On a spraying drone's landing gear, a level rail ties each left leg to the right one. This part joins rail to leg, four to a machine, 800 a year.

The leg is a 20 mm tube leaning 18.5° from upright, its foot outward. The rail is a 16 mm tube of 7075-T6 with a 0.6 mm wall, running inward. Their axes meet; take that point as datum. The rail's end lies 15 mm from it, and the rail has a level 3.1 mm cross hole at 28 mm. The leg runs through and has a level 3.1 mm hole 5 mm further up.

In a 3 g landing the rail pulls with about 540 N, and tank and batteries press down on it with 110 N at this end. The leg must come out for replacement; the rail need not. Mud and chemicals get everywhere.

A leg gets bent sooner or later, so I clamp the leg and fix the rail for good.

The leg passes through a ring 24 mm across and 26 mm long. The ring is slit right along its outer side, where an ear carries one M3 pinch screw. A 3 mm spring pin stops the leg from sliding. The ear faces away from the rail, where a key can reach it.

The rail sits in a closed socket, 20 mm outside and 23 mm deep, bonded and pinned. If the pin alone took the 540 N, it would bear on two walls of 1.95 mm with 540 / (2 × 3 × 1.95) = 46 MPa. The rail's own walls are thinner and would see 540 / (2 × 3 × 0.6) = 150 MPa, well under the 500 MPa or so at which 7075-T6 yields. A solid web as wide as the ring joins the two.

Both bores have 0.1 mm of play and a lead-in. I mill the ring from above, then tilt the part by 90 − 18.5 = 71.5° for the socket. 6061 is strong enough.

The part in CadQuery (millimetres):

```python
"""Rail tee."""

import math
import cadquery as cq

SOCKET_PLAY = 0.1
LEAD_IN = 0.5
CLEAR = {2.5: 2.9, 3: 3.4, 4: 4.5}
LEG_PIN_D = 3
SLIT_W, SLIT_PAST = 1, 2  # pinch slits: width, reach into the bore
LEG_D = 20
ROD_D = 16
EAR_BLEND = 4.2
SPLAY = 18.5
PINCH_D, PINCH_EAR, PINCH_SCREW, PINCH_W = 24, 21, 17.5, 10
RAIL_TEE_Z = (-8, 18)
RAIL_TEE_PIN = 5
RAIL_FLOOR, RAIL_FACE, RAIL_PIN, RAIL_MOUTH, RAIL_SOCKET_D = 15, 18, 28, 38, 20
SIN, COS = math.sin(math.radians(SPLAY)), math.cos(math.radians(SPLAY))


def socket(tube, depth):
    """A tube's seat, with a lead-in at its mouth."""
    r = (tube + SOCKET_PLAY) / 2
    return (
        cq.Workplane("XZ")
        .polyline([(0, 0), (r + LEAD_IN, 0), (r, LEAD_IN), (r, depth), (0, depth)])
        .close()
        .revolve(360, (0, 0), (0, 1))
    )


def pinch_ring(low, high, screw):
    """The round clamp sleeve of a leg, with its ear along X."""
    length = high - low
    ear = cq.Workplane("XY", origin=(0, 0, low)).box(
        PINCH_EAR, PINCH_W, length, centered=(False, True, False)
    )
    ring = (
        cq.Workplane("XY", origin=(0, 0, low))
        .circle(PINCH_D / 2)
        .extrude(length)
        .union(ear)
        .edges("|Z")
        .edges("<X")
        .fillet(EAR_BLEND)
    )
    slit = cq.Workplane("XY", origin=(LEG_D / 2 - SLIT_PAST, 0, low)).box(
        PINCH_EAR, SLIT_W, length, centered=(False, True, False)
    )
    at = cq.Workplane("XZ", origin=(PINCH_SCREW, 0, screw))
    clearance = at.circle(CLEAR[3] / 2).extrude(-PINCH_D / 2)
    thread = at.circle(3 / 2).extrude(PINCH_D / 2)
    return ring.cut(slit).cut(clearance).cut(thread)


RAIL_WAY = cq.Vector(-COS, 0, SIN)  # in the rail tee, whose Z runs up the leg

low, high = RAIL_TEE_Z
web = (
    cq.Workplane("XZ")
    .polyline([
        (0, low),
        (0, high),
        ((high * SIN - RAIL_FACE) / COS, high),
        ((low * SIN - RAIL_FACE) / COS, low),
    ])
    .close()
    .extrude(PINCH_D / 2, both=True)
)
rail_sleeve = (
    cq.Workplane(cq.Plane(origin=RAIL_WAY * RAIL_FACE, xDir=(0, 1, 0), normal=RAIL_WAY))
    .circle(RAIL_SOCKET_D / 2)
    .extrude(RAIL_MOUTH - RAIL_FACE)
)
leg_socket = socket(LEG_D, high - low).translate((0, 0, low))
rail_socket = (
    socket(ROD_D, RAIL_MOUTH - RAIL_FLOOR)
    .rotate((0, 0, 0), (0, 1, 0), 90 + SPLAY)
    .translate(RAIL_WAY * RAIL_MOUTH)
)
pins = (
    cq.Workplane("XZ")
    .pushPoints([(0, RAIL_TEE_PIN), (-RAIL_PIN * COS, RAIL_PIN * SIN)])
    .circle(LEG_PIN_D / 2)
    .extrude(PINCH_D, both=True)
)

result = (
    pinch_ring(low, high, RAIL_TEE_PIN)
    .union(web)
    .union(rail_sleeve)
    .cut(leg_socket)
    .cut(rail_socket)
    .cut(pins)
)
```
